A Bowden cable works the brake catch on our hand-pushed rail trolley. Its sheath needs a fixed end on the rear deck; that is your part, one a trolley, 10 a year.

Measure from the deck's top. The cable runs along the track, 78 mm up. Its sheath ends in an M6 adjuster with a lock nut, which enters from the rear; the wire goes on forward to the catch. Normally the wire pulls 33 N, but a hand that grips the lever with the brake still on puts in up to 435 N, and the sheath pushes forward just as hard.

The deck is 3 mm aluminium, welded over a cross tube whose outer faces are 30 mm apart along the track. On the right, a parking knob comes within 17 mm of the cable's line. Expect rain.

The hard case is the gripped lever: 435 N at 78 mm is 34 N m at the deck. A flat upright of 30 × 6 mm has 180 mm³ and would see 189 MPa, too much beside a weld in 6061. An angle of 30 × 30 × 6, with its second leg along the cable, brings this down to about 36 MPa.

That second leg is 30 mm long, so the angle stands over both walls of the cross tube and its push doesn't bend the 3 mm deck.

The leg across the cable takes the adjuster. At 6 mm it is thick enough to tap M6 directly, one diameter deep. The hole is 10 mm from the leg's free edge and 10 mm below the top, which makes the piece 88 mm high and keeps it about 7 mm from the parking knob.

It is sawn from stock angle, welded on, and tapped afterwards so that heat can't spoil the thread.

The part in FreeCAD (millimetres):

```python
"""Cable stop. The angle's heel stands on the z axis. One leg takes the adjuster, and the other, toward +x, braces it against the sheath's thrust."""

import FreeCAD as App
import Part
from FreeCAD import Vector

X = Vector(1, 0, 0)
DECK_Z = 376
STOUT_T = 6
CATCH_Z = 399
CATCH_ARM = 55
PULL_Z = CATCH_Z + CATCH_ARM
ADJUSTER_THREAD = 6
CABLE_STOP_W = 30
CABLE_STOP_EDGE = 10

height = PULL_Z - DECK_Z + CABLE_STOP_EDGE
angle = Part.makeBox(STOUT_T, CABLE_STOP_W, height)
angle = angle.fuse(Part.makeBox(CABLE_STOP_W, STOUT_T, height)).removeSplitter()
hole = Part.makeCylinder(
    ADJUSTER_THREAD / 2, STOUT_T, Vector(0, CABLE_STOP_W - CABLE_STOP_EDGE, PULL_Z - DECK_Z), X
)
angle = angle.cut(hole)

result = angle
Part.show(result)
```
